Paper cups hang in the slotted top of a stainless rack, 126 mm apart, and a robot's jaws take them from the front. The top is 3 mm sheet with its underside 163 mm above the deck, and it needs a prop between each two cups so that it does not sag when an attendant presses on it with 30 N while refilling. With y counted from the rack's middle away from the robot, the opened jaws sweep the space between the cups as far back as y = −10, at heights from 105 to 140 mm; the prop can be welded to the top but only rests on the deck, in a place that is wiped daily, and 60 are needed a year.

The prop as drawn leans: its foot is at y = −25 to −20, its top at 15 to 20. At 105 mm height its front edge is at about y = 1, so the jaws pass with some 10 mm to spare. But the lean gains nothing: an upright strip at y = 1 to 6 would miss the jaws by as much, hold the top 14 mm nearer its front, and carry the 30 N straight down without being bent. Before the prop is made, both its ends should be moved to y = 1 to 6.

It is a strip 5 mm wide, measured level, laser-cut from the rack's own 3 mm 304 sheet, so it welds to the top without trouble. After welding it is painted black.

Both ends are cut level to fit top and deck. If the foot slid freely, 30 N over the 40 mm lean would bend the strip with 1.2 N m: 1,200 / 11.8 = 102 MPa, below the steel's yield of about 210.

CAD program (OpenSCAD, mm):

```openscad
// Rack stay. Props the rack between two cups, behind the jaws' reach. Drawn flat: x here is the rack's y, and y is the height above the deck.

$fn = 96;

RACK_H = 166;
RACK_T = 3;
RACK_STAY_Y = [-25, 15];  // at its foot and its top
RACK_STAY_W = 5;

foot = RACK_STAY_Y[0];
top = RACK_STAY_Y[1];
high = RACK_H - RACK_T;

// A piece cut from sheet, lying on z = 0.
module flat_piece(points, thickness) {
    linear_extrude(height = thickness)
        polygon(points);
}

flat_piece([[foot, 0], [foot + RACK_STAY_W, 0], [top + RACK_STAY_W, high], [top, high]], RACK_T);
```
